A rover's body has to take the mean pitch of its left and right suspension arms. This lever lies level and turns about 9° each way on an upright M4 bolt on the body's middle line; an M4 bolt 36 mm to each side of it carries a link that runs forward to one arm. When a child leans on the rear of the body, both links pull forward with up to 49 N each. The kit is used indoors, built with hand tools, and made 2,000 times a year.

Both links pulling together is the load that sizes this lever, because the centre bolt then takes their sum and the bar bends about it. The moment there is 49 × 36 = 1,760 N mm.

I cut it from 4 mm MDF by laser: it is flat, has only three holes, and needs no tool. Round the centre bolt it is 16 mm wide. With the 4.3 mm hole taken out, the stress is about 10.5 MPa, a third of what MDF breaks at.

Toward the ends the moment falls to nothing, so the edges run straight from the centre disc to eyes 9.2 mm across. These leave 2.45 mm of wood beside each hole. All three holes are 4.3 mm, and the bar turns directly on its bolt, which is enough for slow movement over a few degrees.

CAD program (OpenSCAD, mm):

```openscad
// Differential bar.

$fn = 96;

PLATE = 4;
M4_HOLE = 4.3;
BAR_ARM = 36;
BAR_W = 16;
EYE_R = 4.6;

eps = 0.01;

module outline() {
    hull() {
        circle(d = BAR_W);
        for (x = [-BAR_ARM, BAR_ARM])
            translate([x, 0])
                circle(r = EYE_R);
    }
}

module bar() {
    difference() {
        linear_extrude(height = PLATE)
            outline();
        for (x = [-BAR_ARM, 0, BAR_ARM])
            translate([x, 0, -eps])
                cylinder(d = M4_HOLE, h = PLATE + 2 * eps);
    }
}

bar();
```
